The last long member of a force-feedback arm hangs from an elbow block and carries a free-turning thimble mount. Heights are measured up from the fingertip's centre, on the member's axis.

- Bottom, at 40.95 mm: it seats on the inner ring of a 3 mm bore bearing, about 4.3 mm across, and must not touch the outer ring. An M3 pin comes up through the bearing and enters by 6.1 mm.
- Top: the block's underside is at 165 mm, with a bonding socket of 6.5 mm diameter, 18.5 mm deep. A 4 mm hinge pin crosses the socket at 177.5 mm and must pass through.
- Load at the fingertip: 8.5 N in any direction, 30 N in a shove.
- The finger feels every gram.
- Make 400 a year.

Bending grows from the fingertip upward, so the member tapers: 5 mm near the bottom, 7.5 mm at the block, over a length of 124 mm. It is turned from 7075 bar, drawn out of the collet a stretch at a time because it is so slender, then black anodised. It weighs about 12 g.

The bottom narrows to 4.3 mm over the last 0.7 mm, so it bears on the inner ring alone. The M3 thread is 7.5 mm deep. Counting only the ring of metal round the thread, a 30 N shove gives 30 × 41 / 6.0 = 205 MPa there.

At the top, a 6.45 × 18 mm spigot fits the socket with room for glue, and a 4.1 mm cross hole passes the hinge pin. The spigot's root sees 30 × 165 / 26.3 = 188 MPa. 7075 yields near 500 MPa; 6061, near 275, would leave little margin at the thread.

CAD program (OpenSCAD, mm):

```openscad
// Forearm.

$fn = 96;
eps = 0.01;

FOREARM = 210;
CRANK = 32.5;
GIMBAL_BEARING_LIP = 0.8;
FLANGE_PLAY = 0.15;  // under each flange of a clamped pair: the outer rings are drawn apart to preload the balls, and are bonded so after the inner ones are tight
LEAD = 0.3;
PIN_D = 3;
HINGE_PIN_D = 4;
// of whatever bears on a small bearing's inner ring
SLEEVE_PLAY = 0.1;
SLEEVE_WALL = 0.6;
NOSE_L = 0.7;
SLEEVE_BORE = HINGE_PIN_D + SLEEVE_PLAY;
NOSE_BORE = PIN_D + SLEEVE_PLAY;
NOSE_D = NOSE_BORE + 2 * SLEEVE_WALL;
BLOCK_L = 45;
BARREL_L = 9;
SWIVEL_AT = 31;
GIMBAL_FACE = FLANGE_PLAY + GIMBAL_BEARING_LIP;  // from a barrel's end to its inner ring's face
FOREARM_END = SWIVEL_AT + BARREL_L + GIMBAL_FACE;
FOREARM_L = FOREARM - BLOCK_L - FOREARM_END;
FOREARM_D = [7.5, 5];
FOREARM_TAP = 7.5;
FOREARM_SPIGOT = [6.45, 18];
FOREARM_PIN_Z = FOREARM - FOREARM_END - CRANK;
PIN_PITCH = 0.5;

// A turned piece's half section from [diameter, z] corners.
module half_section(points) {
    polygon([for (p = points) [p[0] / 2, p[1]]]);
}

function core_depth(depth, pitch) = depth + 2 * pitch;

// A blind tapped hole, with the core hole running on under the tap.
module tapped(d, depth, pitch) {
    translate([0, 0, -eps]) {
        cylinder(d = d, h = depth + eps);
        cylinder(d = d - pitch, h = core_depth(depth, pitch) + eps);
    }
}

// From the gimbal's end, z = 0, to the spigot.
function forearm_outline() =
    let (d = FOREARM_SPIGOT[0], length = FOREARM_SPIGOT[1])
    [
        [NOSE_D, 0],
        [FOREARM_D[1], NOSE_L],
        [FOREARM_D[0], FOREARM_L],
        [d, FOREARM_L],
        [d, FOREARM_L + length - LEAD],
        [d - 2 * LEAD, FOREARM_L + length]
    ];

module forearm() {
    difference() {
        rotate_extrude()
            half_section([[0, 0], each forearm_outline(), [0, FOREARM_L + FOREARM_SPIGOT[1]]]);
        tapped(PIN_D, FOREARM_TAP, PIN_PITCH);
        translate([0, 0, FOREARM_PIN_Z])
            rotate([90, 0, 0])
                cylinder(d = SLEEVE_BORE, h = FOREARM_SPIGOT[0] + 2 * eps, center = true);
    }
}

forearm();
```
